- Side wall of a tracked crawler; it must slide off sideways for a belt change.
- Datum: swivel axis (y aft), floor (z up), the wall's belt face (depth).
- Roller axles: 5 mm ends, 4 deep, at y −1, 31, 60, 89, z 15.6.
- Idler axle: 6 mm, 6.9 deep, M2.5 cross thread at depth 3.8, z 33, adjustable from y −12.4 to −8.6.
- Flanged bearings 13 x 5: (117.4, 24.3) and (131.4, 67.3).
- Nose and motor block rest on z 39: M3 threads at y 8, 22, 48.5, 98, depth 4.5.
- Tail on y 152: M3 holes at z 45, 72, depth 6.5.
- Side plate on the outside, at depth 13: M4 at y 54, 134.5, z 23.
- Keep y 108 to 119 free above z 55 for a motor's cap and lead.
- Passes a 100 mm pipe, axis at z 48.4, 14.5 mm beyond the belt face.
- Cable pull: 500 N aft at z 68.5. Wet.
- 4 a year.

Every bearing and axle has to line up with the opposite wall, so I bore them all from the belt's side in one clamping, in a 304 plate. At four a year it is milled from solid.

Strength doesn't size it. The pull gives 500 N x 29.5 mm = 15 N m at the top edge, on a section 32 mm long and 13 mm thick: under 7 N/mm². The thickness serves what lies inside: a 7 mm deep idler slot, and 6 mm counterbores for the M3 heads.

Those heads sit at z 16, so 30 mm screws reach 7 mm into the nose and motor block. There are no dowel holes, so the wall slides off once its screws are out. One of them is the M2.5 screw that sets the idler: it runs from the front edge into the axle's thread, and holds the wall on until it is taken out.

A rear ear carries the upper bearing and the tail's threads. Up to z 53.5 it begins at y 108.5, and above that at y 121.4, behind the motor's lead. A 3 mm bevel on the lower outer edge raises the gap to the pipe from 1.1 to 2.7 mm, and the nose is bevelled 5.5 mm to slide past joints.

CAD program (FreeCAD, mm):

```python
"""Right inner frame.

y and z are the brief's. x runs outward from the crawler's middle plane: the wall is drawn at +x and mirrored at the end,
so that its belt face lies at x = -14.5 and its outside at x = -27.5.
"""

import FreeCAD as App
import Part
from FreeCAD import Vector
from math import atan2, cos, degrees, pi, radians, sin, tan

X, Y, Z = Vector(1, 0, 0), Vector(0, 1, 0), Vector(0, 0, 1)
PITCH = {1.6: 0.35, 2: 0.4, 2.5: 0.45, 3: 0.5, 4: 0.7}  # ISO 261 coarse
CLEARANCE = {1.6: 1.8, 2: 2.4, 2.5: 2.9, 3: 3.4, 4: 4.5}  # ISO 273
COUNTERBORE = {2: 4.2, 2.5: 5, 3: 6, 4: 8}
LEAD_IN = 0.3
PIPE_BEVEL = 3  # keeps the lower edges of link, frames and side plates off the wall of a 100 pipe
BELT_PITCH = 7
BELT_BACK = 1.4
BELT_TOOTH = 2.2
LUG_HEIGHT = 4
ROLLER_D = 16
ROLLER_Y = (-1, 31, 60, 89)
ROLLER_CORD = ROLLER_D / 2 + BELT_TOOTH
CORD_Z = LUG_HEIGHT + BELT_BACK
ROLLER_Z = CORD_Z + ROLLER_CORD
IDLER = (-10, 33)
SPROCKET_TEETH = 17
SPROCKET_CORD = SPROCKET_TEETH * BELT_PITCH / (2 * pi)
SPROCKET = (117.4, CORD_Z + SPROCKET_CORD)
SPUR_MODULE, OUTPUT_TEETH, IDLER_TEETH, PINION_TEETH = 0.8, 28, 34, 17
TRAIN_SLOPE = 72
TRAIN_REACH = SPUR_MODULE * (OUTPUT_TEETH + 2 * IDLER_TEETH + PINION_TEETH) / 2
CROSS_SHAFT = (SPROCKET[0] + TRAIN_REACH * cos(radians(TRAIN_SLOPE)), SPROCKET[1] + TRAIN_REACH * sin(radians(TRAIN_SLOPE)))
BEARING_D = 13
BEARING_SEAT = BEARING_D - 0.01  # M7
FRAME_IN, FRAME_OUT, FRAME_LOW, FRAME_TOP = 14.5, 27.5, 8, 39
FRAME_FRONT, FRAME_REAR, FRAME_BEVEL = -19, 152, 5.5
FRAME_NOSE_Z, FRAME_CHIN = 28, -7.5
EAR_FRONT, EAR_TOP = 108.5, 78
SLOT_Y, SLOT_FLOOR, TENSION_U = (-15.5, -5.5), 21.5, 18.3  # takes up 3.7 of belt, and gives 2 to fit it
BOLT_U, NOSE_BOLTS, BLOCK_BOLTS, BOLT_SEAT = 19, (8, 22), (48.5, 98), 16
TAIL_BOLT_U, TAIL_BOLT_Z = 21, (45, 72)
SIDE_PLATE_REAR = 140
SHORT_PLATE = dict(front=42, screws=(54, 134.5), cover=(62, 92, 132))
PLATE_SCREW_Z = 23
DECK_LOW = 50.5
TAIL_LOW = 40


def outline(corners):
    """A face through corners (a, b), or (a, b, radius) where they are rounded."""
    ends, edges = [], []
    for before, corner, after in zip([corners[-1], *corners], corners, [*corners[1:], corners[0]]):
        here = Vector(*corner[:2])
        back, on = (Vector(*before[:2]) - here).normalize(), (Vector(*after[:2]) - here).normalize()
        radius, half = corner[2] if len(corner) > 2 else 0, back.getAngle(on) / 2
        middle = here + (back + on).normalize() * (radius / sin(half) - radius)
        ends.append((here + back * (radius / tan(half)), middle, here + on * (radius / tan(half)), radius))
    for (start, middle, end, radius), following in zip(ends, [*ends[1:], ends[0]]):
        if radius:
            edges.append(Part.Arc(start, middle, end).toShape())
        if (following[0] - end).Length > 1e-6:
            edges.append(Part.LineSegment(end, following[0]).toShape())
    return Part.Face(Part.Wire(edges))


def frame(a0, b0, a1, b1, radius=0):
    return [(a0, b0, radius), (a1, b0, radius), (a1, b1, radius), (a0, b1, radius)]


def prism(along, start, end, corners):
    """Extrudes corners, drawn in (y, z) along X or in (x, z) along Y."""
    turn = App.Rotation(Vector(1, 1, 1), 120) if along is X else App.Rotation(X, 90)
    face = outline(corners)
    face.Placement = App.Placement(along * start, turn)
    return face.extrude(along * (end - start))


def holes(places, way, *steps):
    """Holes that run along way from places; steps are (diameter, depth) from the mouth down."""
    section = [(0, steps[0][1]), *steps, *([(0, steps[-1][1])] if steps[-1][0] else [])]
    points = [Vector(d / 2, 0, depth) for d, depth in section]
    hole = Part.Face(Part.makePolygon([*points, points[0]])).revolve(Vector(0, 0, 0), Z, 360)
    tools = []
    for place in places:
        tool = hole.copy()
        tool.Placement = App.Placement(Vector(*place), App.Rotation(Z, way))
        tools.append(tool)
    return tools


def drill_point(d, depth):
    return (d, depth), (0, depth + d / 2 / tan(radians(70)))


def seats(places, way, d, depth, blind=False):
    """Reamed or bored, with a lead-in."""
    return holes(places, way, (d + 2 * LEAD_IN, 0), (d, LEAD_IN), *(drill_point(d, depth) if blind else [(d, depth)]))


def tapped(places, way, d, engaged):
    """Blind, for a screw that goes in so far."""
    thread, core = engaged + 1.75 * PITCH[d], d - PITCH[d]
    return holes(places, way, (d, 0), (d, thread), (core, thread), *drill_point(core, thread + 1.75 * PITCH[d]))


def counterbored(places, way, d, sunk, depth):
    return holes(places, way, (COUNTERBORE[d], 0), (COUNTERBORE[d], sunk), (CLEARANCE[d], sunk), (CLEARANCE[d], depth))


FRAME_FLARE = degrees(atan2(FRAME_CHIN - FRAME_FRONT, FRAME_NOSE_Z - FRAME_LOW))
TENSION_SEAT = FRAME_FRONT + 2


def frame_outline():
    """The inner ear leaves room behind the swivel motor."""
    return [
        (FRAME_FRONT, FRAME_NOSE_Z), (FRAME_CHIN, FRAME_LOW, 2), (SIDE_PLATE_REAR - 10, FRAME_LOW, 4), (SIDE_PLATE_REAR + 1, 18, 4),
        (SIDE_PLATE_REAR + 1, TAIL_LOW, 5.5), (FRAME_REAR, TAIL_LOW), (FRAME_REAR, EAR_TOP),
        (CROSS_SHAFT[0] - 10, EAR_TOP, 3), (CROSS_SHAFT[0] - 10, DECK_LOW + 3, 5.5), (EAR_FRONT, DECK_LOW + 3, 2),
        (EAR_FRONT, FRAME_TOP, 5.5), (FRAME_FRONT, FRAME_TOP, 3),
    ]


def pipe_bevel(u, z):
    """Along a crawler's lower outer edge."""
    return prism(Y, FRAME_FRONT, FRAME_REAR, [(u - PIPE_BEVEL, z), (u, z), (u, z + PIPE_BEVEL)])


plate = prism(X, FRAME_IN, FRAME_OUT, frame_outline())
plate = plate.cut(pipe_bevel(FRAME_OUT, FRAME_LOW))

# the nose is bevelled, so that it slides past pipe joints
for turn in (0, FRAME_FLARE):
    edge = App.Placement(Vector(FRAME_OUT, FRAME_FRONT, FRAME_NOSE_Z), App.Rotation(X, turn))
    wedge = outline([(1, -1), (1, FRAME_BEVEL + 1), (-FRAME_BEVEL - 1, -1)]).extrude(Z * 60)
    wedge.Placement = edge * App.Placement(Vector(0, 0, -30), App.Rotation())
    plate = plate.cut(wedge)

# idler slot and tension screw
plate = plate.cut(prism(X, FRAME_IN, SLOT_FLOOR, frame(SLOT_Y[0], IDLER[1] - 3.05, SLOT_Y[1], IDLER[1] + 3.05, 3.05)))
plate = plate.cut(counterbored([(TENSION_U, FRAME_FRONT, IDLER[1])], Y, 2.5, TENSION_SEAT - FRAME_FRONT, IDLER[0] - FRAME_FRONT))

# axles, bearings and the fixing of nose, motor block and tail
plate = plate.cut([
    *seats([(FRAME_IN, y, ROLLER_Z) for y in ROLLER_Y], X, 5, 5, blind=True),
    *seats([(FRAME_IN, *centre) for centre in (SPROCKET, CROSS_SHAFT)], X, BEARING_SEAT, FRAME_OUT - FRAME_IN),
    *counterbored([(BOLT_U, y, FRAME_LOW) for y in NOSE_BOLTS + BLOCK_BOLTS], Z, 3, BOLT_SEAT - FRAME_LOW, FRAME_TOP - FRAME_LOW),
    *tapped([(TAIL_BOLT_U, FRAME_REAR, z) for z in TAIL_BOLT_Z], Y * -1, 3, 6),
    *tapped([(FRAME_OUT, y, PLATE_SCREW_Z) for y in SHORT_PLATE["screws"]], X * -1, 4, 6.7),
])

result = plate.removeSplitter().mirror(Vector(0, 0, 0), X)
Part.show(result)
```
